A spool of live welding wire turns beside its steel bracket on a robot. A rear wall is needed between them, so that a loose turn of wire cannot touch the steel. It also carries the guard's rim.

- Spool: 300 mm across; its rear flange runs 9 mm from the bracket.
- The axle's collar, 60 across, is clamped to the bracket through a steel washer, 30 across and 3 thick. The wall must not be caught in that clamping.
- The bracket has M4 threads at (-10, -70) and (32, 65) from the axle, in 8 mm of steel.
- The rim, a curved strip 340 across outside and 3 thick, is cemented on edge to the wall.
- Operators should see the spool through it.
- Nothing else comes within 180 mm of the axle in this plane.
- Quantity: 300 a year.

Clear acrylic insulates, lets the spool be seen, and takes solvent cement, so the rim can be joined without screws. The wall is a flat disc 344 mm across. That leaves a 2 mm ledge outside the rim for the cement, and covers the spool with 22 mm to spare all round.

It is 3 mm thick, like the steel washer, and leaves 6 mm to the turning flange. The centre hole is 62 mm across and clears the axle's 60 mm collar by 1 mm all round, so the axle nut clamps steel on steel and not the acrylic. A 30.5 mm hole, just over the washer, would leave acrylic under the collar: 3 mm sheet may measure 3.15 mm or more and the washer only 2.7 mm, and the collar would then meet the acrylic at least 0.45 mm before the washer. The wider hole bares a ring of the bracket round the washer, but the spool hub's plastic flange, 110 mm across, stands in front of it. Two 4.5 mm holes take the M4 screws. These are polyamide, with heads at most 4 mm high, which leaves 2 mm to the flange. Steel heads would stand bare in front of the wall, joined to the bracket, where a loose turn can touch them.

The disc is cut by laser from clear sheet, which also leaves a smooth edge. The heat leaves stress in that edge, and solvent cement would craze it, so the disc is annealed for two hours at 80 °C and cooled slowly before the rim is cemented on.

The model, in OpenSCAD:

```openscad
// Guard back.

$fn = 360;

GUARD_R = 170;
GUARD_T = 3;
CLEAR_M4 = 4.5;

COLLAR_D = 60;  // the axle's collar, which must not squeeze the sheet
GUARD_BOLTS = [[-10, -70], [32, 65]];  // from the axle; for polyamide screws
d = 2 * GUARD_R + 4;
thickness = GUARD_T;

eps = 0.01;

module bores(points, d, start, end) {
    for (p = points)
        translate([p[0], p[1], start - eps])
            cylinder(d = d, h = end - start + 2 * eps);
}

difference() {
    cylinder(d = d, h = thickness);
    bores([[0, 0]], COLLAR_D + 2, 0, thickness);
    bores(GUARD_BOLTS, CLEAR_M4, 0, thickness);
}
```
